A steering servo hangs upside down in a rover's axle cage, and this part holds the tab at its inner end. Positions are x outward from the axle line, y across from the vehicle's middle and z up from the axle line. The tab's upper face is at z 27.5, with M3 screws coming up through it at x 9, y 1 and 11, reaching 7.5 mm above that face. The servo's case begins at x 13. A gear case face at y -6.5 and a cage plate face at y 22 each bring an M3 screw at x 4.5, z 33, reaching up to 7 mm inward. Steering loads this end with up to 230 N along y, acting at z 6.5. Four a year are needed for dusty running.

The part bridges two parallel faces 28.5 mm apart, so the simplest form is a rectangular bar of that length. The 230 N acts along it and goes into the gear case or the plate as pressure. Because it acts 26.5 mm below the end screws, it also tips the bar with 6.1 N m, which these screws hold as 214 N up and down.

Its section is 12 x 10 mm. The 12 mm runs from x 0.5 to 12.5 and leaves 0.5 mm to the servo's case. The 10 mm height gives the tab screws their full 7.5 mm of thread, and those two holes are tapped right through.

The end threads are 8 mm deep, and one of them passes beside a vertical hole. With the hole lines 4.5 mm apart in x, 1.5 mm of metal remains between the threads. Outside the vertical holes there are 2 mm.

I mill it from 6061-T6 bar: six flat faces and four tapped holes.

The part in CadQuery (millimetres):

```python
"""Servo post. Built as it stands on the axle, between the gear case and the cage plate"""

import cadquery as cq

PITCH = {2.5: 0.45, 3: 0.5, 4: 0.7}
ROD_TAP = 8  # the usual depth of a blind M3 thread
SPLIT_Y = 22
CASE_ROOM = 9
COVER_ROOM = 7
CASE_FLOOR = 6.5
CAGE_LUGS = [(21, -24), (4.5, 33)]
TUBE_ROOTS = {1: CASE_ROOM + CASE_FLOOR - SPLIT_Y, -1: SPLIT_Y + COVER_ROOM + CASE_FLOOR}
CAGE_W = 2 * SPLIT_Y
SERVO_HOLES = (48, 10)
SERVO_X = 33
SERVO_Y = 6
SERVO_SEAT_Z = 27.5
SERVO_POST_X, SERVO_POST_H = (0.5, 12.5), 10


def tapped(body, face, points, d, depth, blind=True):
    """A tapped hole down from each point of a face; under a blind one the core drill goes two pitches on."""
    body = body.copyWorkplane(face).pushPoints(points).cskHole(d, d + 2 * 0.2, 90, depth)
    if blind:
        body = body.copyWorkplane(face).pushPoints(points).hole(d - PITCH[d], depth + 2 * PITCH[d])
    return body


def servo_holes(end):
    return [(SERVO_X + end * SERVO_HOLES[0] / 2, SERVO_Y + way * SERVO_HOLES[1] / 2) for way in (1, -1)]


(x, z), ends = CAGE_LUGS[1], (TUBE_ROOTS[1], CAGE_W / 2)
post = cq.Workplane("XY", origin=(SERVO_POST_X[0], ends[0], SERVO_SEAT_Z)).box(
    SERVO_POST_X[1] - SERVO_POST_X[0], ends[1] - ends[0], SERVO_POST_H, centered=False
)
post = tapped(post, cq.Workplane("XZ", origin=(0, ends[0], 0)), [(x, z)], 3, ROD_TAP)
post = tapped(post, cq.Workplane("ZX", origin=(0, ends[1], 0)), [(z, x)], 3, ROD_TAP)
post = tapped(
    post,
    cq.Workplane("YX", origin=(0, 0, SERVO_SEAT_Z)),
    [(hole_y, hole_x) for hole_x, hole_y in servo_holes(-1)],
    3,
    SERVO_POST_H,
    blind=False,
)

result = post
```
